We need the lower bearing for an upright shaft, made as a removable lid so that shaft, gear and bearing drop into their housing together.

Heights count from the centre of the gears' crossing. The housing has two cheeks, 24.2 mm apart and out to x = ±19.9. Across their tops runs a channel 12.2 mm wide, its floor at 16.9 mm, with a 1.7 mm hole for a 2.2 mm tapping screw in each cheek at x = ±16. The gear's back face lies under the lid at 11.9 mm, and a collar on the shaft begins above it at 20.1 mm. The shaft is a 4.8 mm cross axle with 1.8 mm arms and turns at 73 rpm. At worst it presses sideways with 70 N while the gear pushes up with 14 N. Wet, no grease; one a year.

Between gear and collar there are 8.2 mm. The lid fills 7.8 of them, from 12.1 to 19.9 mm, to make the bearing as long as it can be. A cross axle may touch the hole with a single arm, so the pressure is 70 / (7.8 × 1.8) = 5 MPa. Sintered nylon stands that at 73 rpm. The hole is 5.1 mm, for free running in water.

The gear pushes straight on the underside, so no thrust washer is needed. Two screws share the 14 N through a 3 mm flange that rests on the cheeks.

Side load goes into the housing, not the screws. A tongue 24 mm wide fits between the cheeks with 0.1 mm a side, and the 12 mm width fits the channel likewise. The tongue's lower edges have 0.8 mm chamfers to find the opening. The screw holes are 2.5 mm, so they do not fight that fit.

The model, in build123d:

```python
"""Angle lid."""

from build123d import *

X, Y, Z = Vector(1, 0, 0), Vector(0, 1, 0), Vector(0, 0, 1)
SIDES = (-1, 1)  # the signs of x
CUT = Mode.SUBTRACT
PITCH = 8
BEAM = 7.8
HALF = BEAM / 2
BEARING_HOLE = 5.1
LEAD_IN = 0.4
PLAY = 0.2
UNIT_HALF = 20 - 0.1  # half the lid's length, flush with the cheeks' outer faces
SCREW_HOLE = 2.5
INNER_X = 16
ANGLE_LID_HALF = 6
ANGLE_LID_FLANGE = 3


def at(point, x=X, z=Z):
    """A place: its origin, and where the piece's x and z point."""
    return Location(Plane(origin=point, x_dir=x, z_dir=z))


def facing(point, way):
    """A place whose z points that way."""
    return at(point, Y if abs(way.X) > 0.9 else X - way * way.X, way)


def block(xs, ys, zs, mode=Mode.ADD):
    """A box between two values on each axis."""
    with Locations((min(xs), min(ys), min(zs))):
        Box(abs(xs[1] - xs[0]), abs(ys[1] - ys[0]), abs(zs[1] - zs[0]), align=Align.MIN, mode=mode)


def both(half):
    return -half, half


def drum(d, start, way, length, mode=Mode.ADD):
    """A boss or hole from a point along a direction."""
    with Locations(facing(start, way)):
        Cylinder(d / 2, length, align=(Align.CENTER, Align.CENTER, Align.MIN), mode=mode)


ANGLE_LID_TOP = 2 * PITCH + HALF
ANGLE_LID_SEAT = ANGLE_LID_TOP - ANGLE_LID_FLANGE

# The drop shaft's lower bearing; its tongue centres it between the box's walls
with BuildPart() as part:
    block(both(INNER_X - HALF - PLAY / 2), both(ANGLE_LID_HALF), (2 * PITCH - HALF, ANGLE_LID_TOP))
    chamfer(part.edges().group_by(Axis.Z)[0], 2 * LEAD_IN)
    block(both(UNIT_HALF), both(ANGLE_LID_HALF), (ANGLE_LID_SEAT, ANGLE_LID_TOP))
    drum(BEARING_HOLE, (0, 0, 0), Z, ANGLE_LID_TOP, CUT)
    for s in SIDES:
        drum(SCREW_HOLE, (s * INNER_X, 0, 0), Z, ANGLE_LID_TOP, CUT)

result = part.part
```
